400,000 a year, two per aircraft, left and right. This piece closes a quadcopter's front arm from below, holds its drive and stands on the ground. Origin: rotor axis, arm's upper face; x outboard, z up.

- Arm: a channel 9.2 mm wide inside, underside at z = -12, ending in a pod of 9.3 mm inner radius. Inboard of x = -59 the underside climbs, to z = -9 at x = -63.5. Screw bosses for 1.4 mm screws at (-11.3, ±6.6) and (-40, 0) end at z = -9. At the outer two, the channel's walls have notches 4.9 mm wide, open below and up to z = -9. Below a ledge at z = -6.9 the pod widens outboard, to a 9.1 mm inner radius about x = 1.7; its end wall there has a window 5 mm wide with its sill at z = -9.3.
- Motor: 8 x 16 mm, front face at x = -9.2, axis at z = -6. A silicone pad under the arm's roof presses it down. It drives a crown gear on the rotor axis.
- Two bushes, 4 mm across and 2 long, have lower faces at z = -13.4 and -7.4. The lower one and a shaft with a 2.8 mm head enter from below.
- Ground: z = -43.

The gear's height against the motor matters most. The 115 g aircraft may fall 1 m.

Gear height depends on motor and bushes together, so one ABS injection moulding locates both. Two saddles and two end ribs place the motor. A tower holds the bushes 6 mm apart from face to like face. Each seat is a 4.1 mm bore with six small ribs, which the bush crushes by 0.06 mm on diameter, so the tower isn't stretched.

The leg grows from the same floor and tapers to 4 x 6.4 mm at the ground. It is hollow from above to keep its walls thin. A flute down its inner face lets the lower bush and the shaft in from below.

Landing loads would rock the tower, so two ribs tie it and the leg to the screws and to a tongue at the outer end. The tongue stops under the ledge, and its barb clears the sill by 0.2 mm, so it always snaps in. The fall is to be tested. The shape is symmetrical about the arm's length and fits both sides.

CAD program (build123d, mm):

```python
"""Front arm cover."""

import math
from build123d import *

ROOT_R = 0.3
DRAFT = 1.0
RIB_DRAFT = 0.6
RIB, THIN_RIB = 1.1, 1.0
GAP = 0.1  # between fixed mouldings
PLAY = 0.2  # between moving mouldings
SMALL_CLEAR = 1.6
SMALL_SINK = 2.9
SMALL_TOWER = 4.7
SEAT = 1.2  # plastic under a screw's head
FRONT_TOP = 43
ARM_W, ARM_H = 11, 12
ARM_WALL = 0.9
COVER_T = 1.05
ROOT_BOTTOM = -9
FRONT_RAMP = (-59, -63.5, 0)
WEB, WEB_END = 1.5, -53  # thickness and outer end of the web that stiffens the arm's root
POD_R = 10.2
LEDGE_SHIFT, LEDGE_Z = 1.7, -6
LATCH_W, LATCH_Z = 5, -9.3
CATCH_X, CATCH = 10.6, 0.62  # 0.2 beyond the outer face of the cover's tongue, and the reach of its barb from there into the pod's window
CATCH_ROOM = 0.2  # between the barb and the window's sill when the tongue is home
CATCH_Z = LATCH_Z + CATCH_ROOM
EAR = (-11.3, 6.6)
EAR_Z = -9
COVER_SCREW_X, COVER_END = -40, -60
SADDLES = (-15.5, -21.5)
COVER_VENTS = [(-18.5, 4.4), (-32, 10), (-47.4, 8.4)]  # x and length of each pair
COVER_RIB = [(-38, 3.9), (-7, 3.9), (2.6, 5.2), (6.8, 5.2), (10, 1.7)]  # from the inner screw past the ear and over the leg's wall to the tongue
COVER_RIB_TOP = [(-39, -10.6), (-24, -8.4), (-9, -8.4), (-6, -7.1), (4, -7.1), (11, -8.6)]  # (x, z)
RIB_TOP = max(z for _, z in COVER_RIB_TOP)
LEG_TOP, LEG_TIP = (0.6, 7.6, 11.6), (1.8, 5.8, 6.4)  # inner face, outer face, width
LEG_CORE, LEG_CORE_Z = ((3.25, 6.6, 9.6), (3.55, 5, 5)), -40
FRONT_BOSS_Z, REAR_BOSS_Z = -16, -14.2  # lower end of the bearing boss, and mouth of the lower bush's seat
MOTOR_D = 8
MOTOR_L = 16
MOTOR_X, MOTOR_Z = -9.2, -6
BUSH_D, BUSH_L, BUSH_CRUSH, BUSH_RIB_D = 4, 2, 0.06, 0.8
BUSH_Z = (-13.4, -7.4)
BEARING_TOWER = 6.4
X, Y, Z = Vector(1, 0, 0), Vector(0, 1, 0), Vector(0, 0, 1)
BOTH = (1, -1)


def tan(degrees):
    return math.tan(math.radians(degrees))


def polar(r, degrees, centre=(0, 0)):
    return centre[0] + r * math.cos(math.radians(degrees)), centre[1] + r * math.sin(math.radians(degrees))


def oblong(x0, x1, y0, y1, r=0):
    return [(x1, y0, r), (x1, y1, r), (x0, y1, r), (x0, y0, r)]


def outline(points, inset=0):
    """A face from anticlockwise corners (x, y, radius), drawn inset inside them."""
    corners, radii = [], []
    for a, b, c in zip(points[-1:] + points[:-1], points, points[1:] + points[:1]):
        u, v = (Vector(*b[:2]) - Vector(*a[:2])).normalized(), (Vector(*c[:2]) - Vector(*b[:2])).normalized()
        corners.append(Vector(*b[:2]) + Z.cross(u + v) * (inset / (1 + u.dot(v))))
        radii.append(max(b[2] - inset, min(b[2], 2.6)) if len(b) > 2 and b[2] else 0)
    with BuildSketch() as sketch:
        Polygon(*corners, align=None)
        for corner, r in zip(corners, radii):
            if r:
                fillet(sketch.vertices().sort_by_distance(corner)[0], r)
    return sketch.face()


def strip(line, width):
    """The anticlockwise corners of a band along a line of points."""
    points = [Vector(p) for p in line]
    ways = [(b - a).normalized() for a, b in zip(points, points[1:])]
    sideways = [Z.cross(u + v) * (width / 2 / (1 + u.dot(v))) for u, v in zip(ways[:1] + ways, ways + ways[-1:])]
    return [tuple(p)[:2] for p in [*[p - s for p, s in zip(points, sideways)], *[p + s for p, s in zip(points, sideways)][::-1]]]


def prism(face, z0, z1, angle=DRAFT, at=None):
    """The face extruded from z0 to z1, narrowing by the draft angle on its way; it has its own size at the height at."""
    at, way = z0 if at is None else at, Z * math.copysign(1, z1 - z0)
    with BuildPart() as solid:
        extrude(Pos(0, 0, z0) * face, amount=abs(z1 - z0), dir=way)
        if angle:
            draft([f for f in solid.faces() if abs(f.normal_at().Z) < 0.5], Plane((0, 0, at), z_dir=way), angle)
    return solid.solid()


def block(x0, x1, y0, y1, z0, z1):
    return Solid.make_box(abs(x1 - x0), abs(y1 - y0), abs(z1 - z0), Plane((min(x0, x1), min(y0, y1), min(z0, z1))))


def rib(x0, x1, y0, y1, root, tip):
    """A drafted rib that has these sizes at its tip."""
    return prism(outline(oblong(*sorted((x0, x1)), *sorted((y0, y1)))), root, tip, RIB_DRAFT, at=tip)


def peg(at, d, root, tip, angle=RIB_DRAFT):
    """A boss, or the core of a hole, along z; d holds at the tip."""
    plane = Plane((*at, root), z_dir=Z * math.copysign(1, tip - root))
    high = abs(tip - root)
    return Solid.make_cone(d / 2 + high * tan(angle), d / 2, high, plane) if angle else Solid.make_cylinder(d / 2, high, plane)


def rod(start, way, d, length):
    return Solid.make_cylinder(d / 2, length, Plane(start, z_dir=way))


def lengthwise(face, y0, y1):
    """An (x, z) face extruded along y."""
    return Solid.extrude(Pos(0, y0, 0) * Rot(90, 0, 0) * face, Y * (y1 - y0))


def under_arm(ramp, lift=0):
    """All that lies below the arm's underside, raised by lift."""
    slant = lift * tan(math.degrees(math.atan2(ARM_H + ROOT_BOTTOM, ramp[0] - ramp[1])) / 2)
    profile = [(-120, -60), (40, -60), (40, lift - ARM_H), (ramp[0] + slant, lift - ARM_H), (ramp[1] + slant, lift + ROOT_BOTTOM, ramp[2] and ramp[2] + lift),
               (-120, lift + ROOT_BOTTOM)]
    return lengthwise(outline(profile), -40, 40)


def ears():
    return [(EAR[0], side * EAR[1]) for side in BOTH]


def ear_towers(low, grow=0):
    """The cover's two ears, which run through the arm's walls to its floor."""
    (x, y), r = EAR, SMALL_TOWER / 2
    with BuildSketch() as plan:
        with Locations((x, y)):
            Circle(r + grow)
            Rectangle(2 * (r + grow), y / 2 + grow, align=(Align.CENTER, Align.MAX))
    tower = prism(plan.face(), low, EAR_Z, RIB_DRAFT, at=EAR_Z)
    return [tower, tower.mirror(Plane.XZ)]


def motor_seat():
    return rod((MOTOR_X, 0, MOTOR_Z), -X, MOTOR_D, MOTOR_L)


def leg(top, tip, z0, z1, r):
    with BuildPart() as part:
        for (x0, x1, w), z, corner in ((top, z0, r), (tip, z1, 0.6 * r)):
            with BuildSketch(Plane.XY.offset(z)):
                add(outline(oblong(x0, x1, -w / 2, w / 2, corner)))
        loft(ruled=True)
    return part.part


def cover_sinks():
    return [peg(at, SMALL_SINK, -ARM_H - 1, EAR_Z - SEAT) for at in [*ears(), (COVER_SCREW_X, 0)]]


def bush_seat(mouth, shoulder):
    """A clear bore with six narrow ribs, whose crests the bush crushes without stretching the tower, and a lead-in."""
    crests = [peg(polar((BUSH_D - BUSH_CRUSH + BUSH_RIB_D) / 2, angle), BUSH_RIB_D, mouth, shoulder, 0) for angle in range(30, 360, 60)]
    lead_in = peg((0, 0), BUSH_D - 0.2, mouth, mouth + math.copysign(0.3, shoulder - mouth), 45)
    return peg((0, 0), BUSH_D + GAP, mouth, shoulder, 0) - crests + lead_in


def cover_end(ramp):
    return max(COVER_END, ramp[1] - 2)


def ribbed_plate(ramp):
    """The cover's floor before it is cut to its outline, with two beams that tie the bearing tower and the leg to the ears and the catch."""
    floor = COVER_T - ARM_H
    beam = prism(outline(strip(COVER_RIB, THIN_RIB)), floor - 0.5, RIB_TOP + 1, RIB_DRAFT, at=RIB_TOP)
    with BuildPart() as plate:
        add([under_arm(ramp, COVER_T) - under_arm(ramp), beam, beam.mirror(Plane.XZ)])
        fillet(plate.faces().sort_by_distance((0, 0, floor))[0].inner_wires().edges(), ROOT_R)
        add(lengthwise(outline([*COVER_RIB_TOP, (COVER_RIB_TOP[-1][0], 0), (COVER_RIB_TOP[0][0], 0)]), -10, 10), mode=Mode.SUBTRACT)
    return plate.part


def cover_catch():
    """The tongue stops under the pod's ledge, and its barb snaps into the window."""
    half, top = LATCH_W / 2 - 0.3, LEDGE_Z - ARM_WALL
    barb = [(CATCH_X - 0.5, CATCH_Z), (CATCH_X + CATCH, CATCH_Z), (CATCH_X + CATCH, LATCH_Z + 0.8), (CATCH_X - 0.2, top), (CATCH_X - 0.5, top)]
    return [rib(POD_R - 1, CATCH_X - 0.2, -half, half, -ARM_H, top), lengthwise(outline(barb), 0.4 - half, half - 0.4)]


ramp = FRONT_RAMP
boss_z = FRONT_BOSS_Z
with_leg = True

floor, half, r = COVER_T - ARM_H, ARM_W / 2 - ARM_WALL - GAP, POD_R - ARM_WALL - GAP - 0.1
with BuildPart() as part:
    with BuildSketch(Plane.XY.offset(-ARM_H)):
        Rectangle(-cover_end(ramp), 2 * half, align=(Align.MAX, Align.CENTER))
        Circle(r)
        with Locations((LEDGE_SHIFT, 0)):
            Circle(r - 0.1)
        with Locations((CATCH_X - 0.2, 0)):  # lets the mould reach under the barb
            Rectangle(2, 2 * LATCH_W, align=(Align.MIN, Align.CENTER), mode=Mode.SUBTRACT)
    extrude(amount=ARM_H)
    add(ribbed_plate(ramp), mode=Mode.INTERSECT)
    with BuildSketch(Plane.XY.offset(-ARM_H)):
        for x, length in COVER_VENTS[:3 if with_leg else 2]:
            with Locations((x, 0)), GridLocations(1, 3.6, 1, 2):
                SlotOverall(length, 2.5)
    extrude(amount=COVER_T + ROOT_R, mode=Mode.SUBTRACT)
    add(block(COVER_END - 1, WEB_END + PLAY, -WEB / 2 - PLAY, WEB / 2 + PLAY, -ARM_H - 1, 0), mode=Mode.SUBTRACT)  # a slot beneath the arm's web, which ends at z = -9
    add([*ear_towers(-ARM_H), peg((COVER_SCREW_X, 0), SMALL_TOWER, -ARM_H, EAR_Z)])
    add([peg((0, 0), BEARING_TOWER, floor - 0.5, BUSH_Z[1] + BUSH_L), peg((0, 0), BEARING_TOWER, -ARM_H, boss_z)])
    add([rib(x - RIB / 2, x + RIB / 2, -4.2, 4.2, floor - 0.5, MOTOR_Z - 2) - motor_seat() for x in SADDLES])
    add([rib(x, x + way * RIB, -3.8, 3.8, floor - 0.5, MOTOR_Z - 2.6) for x, way in ((MOTOR_X + GAP, 1), (MOTOR_X - MOTOR_L - GAP, -1))])
    add([rib(0, THIN_RIB, -5, 5, floor - 0.5, RIB_TOP), *cover_catch()])
    if with_leg:
        add(leg(LEG_TOP, LEG_TIP, -ARM_H, -FRONT_TOP, 2.6))
        fillet(part.faces().sort_by(Axis.Z)[0].edges(), 0.7)
        add(leg(*LEG_CORE, floor + 0.1, LEG_CORE_Z, 0.8), mode=Mode.SUBTRACT)
    add(peg((0, 0), BUSH_D + 0.5, -FRONT_TOP - 1, REAR_BOSS_Z), mode=Mode.SUBTRACT)  # flute: the lower bush and the shaft go in along it
    add([bush_seat(REAR_BOSS_Z, BUSH_Z[0] + BUSH_L), bush_seat(BUSH_Z[1] + BUSH_L, BUSH_Z[1])], mode=Mode.SUBTRACT)
    add([peg((0, 0), BUSH_D - 1.2, BUSH_Z[0], 0, 0), *cover_sinks()], mode=Mode.SUBTRACT)
    with Locations(*[(*at, EAR_Z) for at in [*ears(), (COVER_SCREW_X, 0)]]):
        Hole(SMALL_CLEAR / 2, 2)

result = part.part
```
